We need a holder that grips an ultrasonic immersion probe upright on a flat aluminium face 25 mm wide, and that returns to the same angle after cleaning. Probes have round stainless cases of 10 mm or 3/8 inch (9.5 mm) and weigh 22 g; they are changed by hand, without tools. From a centre point on the face, two M4 thumb screws come through at (-8.5, +6) and (+8.5, -6) mm and stand out 8 mm, and two 3.02 mm dowel holes lie at (+8.5, +6) and (-8.5, -6). It works under water, and 200 are built a year.

A plain block does the job: 25 x 16 mm flat bar, sawn 26 mm long, drilled, tapped and reamed, then anodised for the water. Nothing in it needs a milled contour.

The probe's bore is 10.1 mm, so the larger case slides in by hand. An M3 thumb screw from the front pushes either case against the back of the bore, where the thinner one also finds a line to lie on. The bore's axis lies 7.5 mm from the mounting face, which leaves 3.4 mm of metal in front for that thread.

The M4 threads go right through the block, 1.4 mm clear of the bore. The dowels are pressed into the block, in holes 0.02 mm under size, and slip into the face, so they stay with the clamp when it is taken off. Set diagonally across from the screws, they are 21 mm apart and hold the angle well. But screws and dowels match after half a turn too, so the clamp also goes on upside down. A bore that slants a little toward the face then slants away from it, and the probe comes back wrong by twice that slant. So a 2 mm drill point beside a front corner marks the top end, and the clamp goes back with this mark up.

The model, in CadQuery:

```python
"""Probe clamp. For probes with a 10 mm or 3/8 inch case; two dowels keep its angle on the face that it is screwed to.

That face lies at x = 42, and its centre point at y = 0, z = -96. x points out of the face, z up, and y to the right as one looks at the face.
"""

import cadquery as cq

DOWEL_GRIP = 0.02
DOWEL = 3
SPINE_X = 32
SPINE_T = 10
HOLDER_W = 25
HOLDER_SCREW = 4
LOCK_AT = ((-8.5, -90), (8.5, -102))
PROBE_D = 10
PROBE_X = 49.5
CLAMP_L, CLAMP_Z, CLAMP_H, PINCH_Z = 16, -110, 26, -96
MARK_D, MARK_H, MARK_EDGE = 2, 0.6, 3  # a drill's point, and how far it lies from the front and the side

SPINE_BACK = SPINE_X + SPINE_T
CLAMP_DOWELS = [(-y, z) for y, z in LOCK_AT]

clamp = (
    cq.Workplane("XY", origin=(SPINE_BACK, 0, CLAMP_Z))
    .box(CLAMP_L, HOLDER_W, CLAMP_H, centered=(False, True, False))
    .faces(">Z")
    .workplane(origin=(PROBE_X, 0, 0))
    .hole(PROBE_D + 0.1)
    .faces(">X")
    .workplane(origin=(0, 0, 0))
    .pushPoints(LOCK_AT)
    .hole(HOLDER_SCREW)
    .pushPoints(CLAMP_DOWELS)
    .hole(DOWEL - DOWEL_GRIP)
    .pushPoints([(0, PINCH_Z)])
    .hole(3, SPINE_BACK + CLAMP_L - PROBE_X)
)

# marks the top end, as the clamp also fits upside down
mark = cq.Solid.makeCone(
    0,
    MARK_D / 2,
    MARK_H,
    pnt=cq.Vector(SPINE_BACK + CLAMP_L - MARK_EDGE, HOLDER_W / 2 - MARK_EDGE, CLAMP_Z + CLAMP_H - MARK_H),
    dir=cq.Vector(0, 0, 1),
)

result = clamp.cut(cq.Workplane(obj=mark))
```
